Oil runs off the edges of a 914.4 mm square stone slab and has to be caught. The catching wall is a rectangle, 948 x 960 mm outside, made in two halves. Yours takes one whole 948 mm side and 480 mm of each neighbouring side, where it meets the other half.

It stands on a flat steel frame and must be oil-tight against that frame and the other half. The slab is centred inside. A plate slides over the slab, with its underside 177 mm above the frame, and must pass freely over the wall. A bought rubber trim for 5 mm edges covers the top and adds 3 mm. The oil is mineral, at 20 to 50 °C, with no pressure beyond its own depth. We make 20 tables a year.

Every joint is a possible leak, so this half is one strip bent into a U. The complete wall then has two upright seams, both on straight runs where they are easy to weld, instead of four at the corners.

The sheet is 5 mm mild steel, which fits the trim and welds to the frame. It is laser-cut and bent with a 6 mm inside radius, a little over its thickness.

The height is 158 mm. With the trim on, the rim stands at 161 mm and passes 16 mm under the moving plate. Below the trim there is a gap of about 12 mm to the slab at the sides and 18 mm at the end for the oil to fall through.

The part in build123d (millimetres):

```python
"""Rear wall."""

from build123d import *

MOAT_W, MOAT_L, MOAT_H, MOAT_T, MOAT_R = 948, 960, 158, 5, 6


def u_path(x, y):
    return [(-x, 0), (-x, -y), (x, -y), (x, 0)]


WALL_PATH = u_path((MOAT_W - MOAT_T) / 2, (MOAT_L - MOAT_T) / 2)
path = WALL_PATH
radius = MOAT_R
thickness = MOAT_T
width = MOAT_H
start = 0

with BuildPart(mode=Mode.PRIVATE) as strip:
    with BuildSketch(Plane.XY.offset(start)):
        with BuildLine():
            FilletPolyline(*path, radius=radius + thickness / 2)
        trace(line_width=thickness)
    extrude(amount=width, dir=(0, 0, 1))

result = strip.part
```
